Four thin cables from a robot's wrist must be unplugged before its forearm can be taken off. The plugs meet in the elbow's tail, on a bracket that is drawn out through a 70 mm round hatch together with the hatch's lid.

The bracket holds two 4-way and two 12-way sockets. They snap into 2 mm sheet, in windows of 8.2 × 10.6 and 8.2 × 22.6. A mated plug stands 18 in front of the sheet, the socket 12 behind its front, and a latch adds 2.5 on one long side. The lid gives two M4 screws, both 8 to one side of its centre and 6 and 19 below it. Nuts go on inside. Plugging in by hand is the only real load. The air is that of a press shop. 400 a year.

The sockets fix the sheet at 2 mm, so one bent angle of DC01 is enough: laser cut, bent once with a 2 mm inner radius, and zinc plated.

The web stands square to the lid and is 56 high and 31 wide. Each of its two rows has a 12-way window near the lid and a 4-way one above it. The rows are 13 mm apart, in line with the two screws. That leaves strips of nearly 5 mm between the windows and at the edges, stiff enough for plugging by hand. With the latches facing outwards, a finger reaches each of them.

The web's front face lies 3 mm beyond the lid's centre, so plugs on one side and sockets on the other share the hatch about evenly. The foot is 21 long. Its far corner is 32 mm from the centre, inside the hatch's 35.

CAD program (build123d, mm):

```python
"""Socket bracket. The origin is the centre of the lid's inside; z points into the tail, and -y is down."""

import math
from collections import namedtuple
from build123d import *

CUT = Mode.SUBTRACT


def up(z, x=0, y=0):
    return Plane((x, y, z), (1, 0, 0), (0, 0, 1))


def right(x, y=0, z=0):
    return Plane((x, y, z), (0, 1, 0), (1, 0, 0))


def ahead(h, x=0, z=0):
    """Looks toward -y, h in front of the origin."""
    return Plane((x, -h, z), (1, 0, 0), (0, -1, 0))


def outline(points, plane=Plane.XY):
    """A flat face through points (u, v); a third number rounds that corner."""
    with BuildSketch(mode=Mode.PRIVATE) as sketch:
        Polygon(*[p[:2] for p in points], align=None)
        for u, v, *radius in points:
            if radius:
                fillet(sketch.vertices().sort_by_distance((u, v, 0))[0], radius[0])
    return plane * sketch.sketch.face()


def turn(profile, plane=Plane.XY, mode=Mode.ADD):
    """Revolves a profile of (radius, height) about the plane's normal."""
    section = outline(profile, Plane(plane.origin, plane.x_dir, -plane.y_dir))
    revolve(section, Axis(plane.origin, plane.z_dir), mode=mode)


def prism(points, start, end, plane=Plane.XY, mode=Mode.ADD):
    extrude(outline(points, plane.offset(start)), end - start, dir=plane.z_dir, mode=mode)


def box(u0, u1, v0, v1, r=None):
    return [(u, v, r) if r else (u, v) for u, v in ((u0, v0), (u1, v0), (u1, v1), (u0, v1))]


PITCH = {3: 0.5, 4: 0.7, 5: 0.8, 6: 1, 8: 1.25, 10: 1.5, 12: 1.75, 16: 1.5, 20: 1.5, 32: 1.5}
CLEAR = {3: 3.4, 4: 4.5, 5: 5.5, 6: 6.6, 8: 9, 10: 11, 16: 18}
POINT = math.tan(math.radians(20))  # cone of a 140 degree drill
Holes = namedtuple("Holes", "plane spots d depth kind through sink", defaults=("plain", True, None))  # sink: a counterbore (d, depth)


def passing(plane, spots, m, depth, sink=None):
    return Holes(plane, spots, CLEAR[m], depth, sink=sink)


def pilot_drill(holes):
    """Diameter and full depth of the drill that goes first."""
    if holes.kind == "tapped":
        return round(holes.d - PITCH[holes.d] + 0.001, 1), holes.depth + 2 * PITCH[holes.d]
    return (holes.d - 0.2, holes.depth + 1) if holes.kind == "reamed" else (holes.d, holes.depth)


def drill(*patterns):
    for holes in patterns:
        r, (d, deep) = holes.d / 2, pilot_drill(holes)
        mouth = [(holes.sink[0] / 2, 0.2), (holes.sink[0] / 2, -holes.sink[1]), (r, -holes.sink[1])] if holes.sink else [(r, 0.2)]
        floor = [(r, -holes.depth - 0.2), (0, -holes.depth - 0.2)] if holes.through else [(r, -holes.depth), (d / 2, -holes.depth), (d / 2, -deep), (0, -deep - POINT * d / 2)]
        with BuildPart(mode=Mode.PRIVATE) as hole:
            turn([(0, 0.2), *mouth, *floor])
        add([holes.plane.location * Pos(*spot) * hole.part for spot in holes.spots], mode=CUT)


FLAT_HALF = {"power": 3.5, "signal": 9.5}  # half the width of 4 and of 12 ways
FLAT_H = 8
FLAT_SHEET = 2
FLAT_EAR = 1.8
BRACKET_FACE, BRACKET_TOE, BRACKET_H, BRACKET_R, BRACKET_EDGES = -3, 16, 56, 2, (-28, 3)
FLAT_ROWS, FLAT_AT = {"J5": -19, "J6": -6}, {"power": 46, "signal": 24}  # across the bracket, and up its web
BRACKET_HOLES = passing(up(FLAT_SHEET), [(8, v) for v in FLAT_ROWS.values()], 4, FLAT_SHEET)
FLAT_WINDOWS = [(v, z, FLAT_H + 0.2, 2 * (FLAT_HALF[kind] + FLAT_EAR)) for v in FLAT_ROWS.values() for kind, z in FLAT_AT.items()]  # middle and size

back = BRACKET_FACE - FLAT_SHEET
section = [(BRACKET_TOE, 0), (BRACKET_TOE, FLAT_SHEET), (BRACKET_FACE, FLAT_SHEET, BRACKET_R), (BRACKET_FACE, BRACKET_H), (back, BRACKET_H), (back, 0, BRACKET_R + FLAT_SHEET)]
with BuildPart() as bracket:
    prism(section, -BRACKET_EDGES[1], -BRACKET_EDGES[0], ahead(0))
    for v, z, wide, high in FLAT_WINDOWS:
        prism(box(-wide / 2, wide / 2, -high / 2, high / 2), back, BRACKET_FACE, right(0, v, z), CUT)
    drill(BRACKET_HOLES)

result = bracket.part
```
